The centre piece of a two-blade model helicopter head sits on a 3 mm mast and passes on up to 0.55 N m. Heights are from the axis of the 3 mm cross shaft that carries both blades and floats in two 3 x 1.5 mm O-rings. The mast ends 20 mm below, with an M1.6 cross bolt at 23.5 mm below.

A seesaw rocks 15° each way, 15 mm below, on two M1.6 shoulder screws parallel to the blades. It is 6.8 mm high, has a window 10.9 x 8.6 mm, and goes on from below. A 2 mm stabiliser rod crosses the mast line at the same height, square to the screws, and rocks with it. Two 1 mm guide pins, 2.8 mm either side of the mast in the rod's direction, hang from the underside. A cap on top takes an M2 screw. Volume is 3,000 a year.

Almost everything here lies round one axis, so the hub is turned from 6061-T6 bar, with flats, cross holes and a slot milled afterwards. It has a slim column for the seesaw and a wider drum for the blade shaft.

The column is 8.4 mm across. At 15° the tilted window leaves 5.45 cos 15° - 3.4 sin 15° = 4.4 mm from the axis, so a 4.2 mm radius clears by about 0.2 mm. Flats 7.8 mm apart seat the shoulder screws. The rod passes through a slot 3 mm wide and 6 mm high, which lets it rock and leaves 2.4 mm of thread on each side.

The drum is 14 mm across with flats 12 mm apart. A 5.7 mm pocket in each flat squeezes an O-ring, and the 3.6 mm hole between them gives the shaft room to float. The blades' pull runs from end to end of that shaft and doesn't load the hub.

The part in CadQuery (millimetres):

```python
"""Hub. The mast's axis is z, pointing up; the blade shaft, from which the brief gives heights, lies along y at z = 197."""

import cadquery as cq

m16_clear = 1.7
hub_bolt_z = 173.5
washout_pin_r = 2.8
washout_pin = (1, 16)
hub_z, seesaw_z, blade_z, hub_top, button_thread, pin_depth = 168, 182, 197, 206, 5.4, 3.2
column_af, column_top, drum_af, flybar_slot, damper_bore, damper_depth, spindle_hole = 7.8, 189, 12, (3, 6), 5.7, 1.5, 3.6
hub_profile = [(1.8, hub_z), (3.9, hub_z), (4.2, hub_z + 0.3), (4.2, 190), (7, 192.5), (7, 201.5), (6, 202.5), (2.6, 202.5), (2.6, hub_top),
               (0, hub_top), (0, 179.4), (1.505, 178.5), (1.505, hub_z + 0.3)]


def across(z, y=0):
    """A workplane at height z, square to the blade shaft; its normal is -y."""
    return cq.Workplane("XZ", origin=(0, y, z))


hub = cq.Workplane("XZ").polyline(hub_profile).close().revolve(360, (0, 0), (0, 1))

column_h = column_top - hub_z + 1
for s in (1, -1):
    # flats for the seesaw and the bolt
    hub = hub.cut(cq.Workplane("XY").box(10, 2, column_h).translate((0, s * (column_af / 2 + 1), column_top - column_h / 2)))
    hub = hub.cut(cq.Workplane("XY").box(20, 2, 20).translate((0, s * (drum_af / 2 + 1), blade_z)))
    hub = hub.cut(across(blade_z, s * drum_af / 2).circle(damper_bore / 2).extrude(s * damper_depth))

hub = (
    hub
    .cut(across(blade_z).circle(spindle_hole / 2).extrude(10, both=True))
    .cut(cq.Workplane("YZ", origin=(0, 0, seesaw_z)).slot2D(flybar_slot[1], flybar_slot[0], 90).extrude(5, both=True))
    .cut(across(seesaw_z).circle(0.8).extrude(10, both=True))
    .cut(across(hub_bolt_z).circle(0.8).extrude(-5))
    .cut(across(hub_bolt_z).circle(m16_clear / 2).extrude(5))
    .cut(cq.Workplane("XY", origin=(0, 0, hub_top)).circle(1).extrude(-button_thread))
    .cut(
        cq.Workplane("XY", origin=(0, 0, hub_z))
        .pushPoints([(washout_pin_r, 0), (-washout_pin_r, 0)])
        .circle(washout_pin[0] / 2 + 0.025)
        .extrude(pin_depth)
    )
)

result = hub
```
